In a servo's gear train this wheel takes the drive from one pinion and passes it to the next, on whose shaft it sits. At stall it carries 3.2 N m, in both directions and with shocks, in grease.

It is driven by an 11-tooth pinion, module 0.5, shift +0.4, on 14 mm centres, and must turn 4.09 times slower. It sits on the end of a hardened 11-tooth pinion, module 0.7, shift +0.4. There the teeth are cropped and ground to 8.71 mm over 3.3 mm of length; their roots are at 6.51. A shoulder lies at one end of that seat and a bush's 7.5 mm flange, 0.05 mm clear, at the other. A 9.3 mm hub turns 16.45 mm from the wheel's axis. We make 1,500 servos a year, with one wheel in each.

4.09 × 11 gives 45 teeth. With a shift of -0.4 the pair runs on exactly 14 mm, and the wheel is 23.1 mm over the tips, which clears the hub by 0.25 mm. The tooth force is 3.2 / 0.01125 = 284 N on a 3.3 mm face, so I take case-hardened 16MnCr5.

A key would need a slot in a pinion with little metal under its teeth. Instead the hole has the pinion's own tooth form, broached, and the teeth carry the torque. It is 0.01 mm tight on the ground tips, which centre the wheel. The flanks have 0.02 mm of play, filled with retaining compound, and the hole stops at 7.4 mm, well clear of the roots. A countersink to 8.9 mm leads the pinion in.

The blank is a flat parted disc. Teeth are hobbed straight through, and both faces are ground after hardening to fit the 3.3 mm seat. The shoulder stops the wheel at one end. At the other a 7.5 mm flange would not surely hold it: over a 7.4 mm hole it laps by only 0.05 mm a side, which a broken edge takes away, and then only the tight tips and the compound keep the wheel on. So I ask the bush's designer for a 9 mm flange, which laps by 0.8 mm.

CAD program (CadQuery, mm):

```python
"""Third wheel."""

import math
import cadquery as cq


class Gear:
    def __init__(self, module, teeth, shift):
        self.module, self.teeth, self.shift = module, teeth, shift


PRESSURE_ANGLE, BACKLASH = 20, 0.03
THIRD_WHEEL = Gear(0.5, 45, -0.4)
THIRD_PINION = Gear(0.7, 11, 0.4)
FACE, STUB_D, PILOT_D = 3.3, 8.7, 7.4
FLANK_PLAY = 0.02
HOLE_LEAD_IN = 0.1


def polar(radius, degrees):
    return (radius * math.cos(math.radians(degrees)), radius * math.sin(math.radians(degrees)))


def bore(points):
    """The body of a stepped hole, given as (diameter, level) pairs."""
    outline = [(0, points[0][1]), *[(d / 2, z) for d, z in points], (0, points[-1][1])]
    return cq.Workplane("XZ").polyline(outline).close().revolve(360, (0, 0, 0), (0, 1, 0))


def tip_d(gear):
    return gear.module * (gear.teeth + 2 + 2 * gear.shift)


def root_d(gear):
    return gear.module * (gear.teeth - 2.5 + 2 * gear.shift)


def base_d(gear):
    return gear.module * gear.teeth * math.cos(math.radians(PRESSURE_ANGLE))


def half_tooth(gear, d, thicker=0):
    """Half the angle that a tooth takes up at a diameter, in degrees."""
    pressure, local = math.radians(PRESSURE_ANGLE), math.acos(min(1, base_d(gear) / d))
    thickness = gear.module * (math.pi / 2 + 2 * gear.shift * math.tan(pressure)) - BACKLASH + thicker
    return math.degrees(thickness / (gear.module * gear.teeth) + math.tan(pressure) - pressure - math.tan(local) + local)


def toothed(gear, inner_d, outer_d, thicker=0):
    """Involute teeth between two diameters, the first one on +X."""
    foot_d, pitch = max(inner_d, base_d(gear)), 360 / gear.teeth
    flank = (foot_d, (2 * foot_d + outer_d) / 3, outer_d)
    foot = half_tooth(gear, inner_d, thicker)
    outline = cq.Workplane("XY").moveTo(*polar(inner_d / 2, -foot))
    for k in range(gear.teeth):
        rise, fall = ([polar(d / 2, k * pitch + side * half_tooth(gear, d, thicker)) for d in flank] for side in (-1, 1))
        if foot_d > inner_d:
            outline = outline.lineTo(*rise[0])
        outline = (
            outline.threePointArc(rise[1], rise[2])
            .threePointArc(polar(outer_d / 2, k * pitch), fall[2])
            .threePointArc(fall[1], fall[0])
        )
        if foot_d > inner_d:
            outline = outline.lineTo(*polar(inner_d / 2, k * pitch + foot))
        outline = outline.threePointArc(
            polar(inner_d / 2, (k + 0.5) * pitch), polar(inner_d / 2, (k + 1) * pitch - foot)
        )
    return outline.close()


def toothed_hole():
    """A wheel's hole for the cropped end of its pinion."""
    return toothed(THIRD_PINION, PILOT_D, STUB_D, FLANK_PLAY)


def lead_in(face, way):
    """The countersink of a toothed hole, from a face up (1) or down (-1)."""
    mouth = STUB_D + 2 * HOLE_LEAD_IN
    return [(mouth, face), (PILOT_D, face + way * (mouth - PILOT_D) / 2)]


result = (
    toothed(THIRD_WHEEL, root_d(THIRD_WHEEL), tip_d(THIRD_WHEEL))
    .extrude(FACE)
    .cut(toothed_hole().extrude(FACE))
    .cut(bore(lead_in(FACE, -1)))
)
```
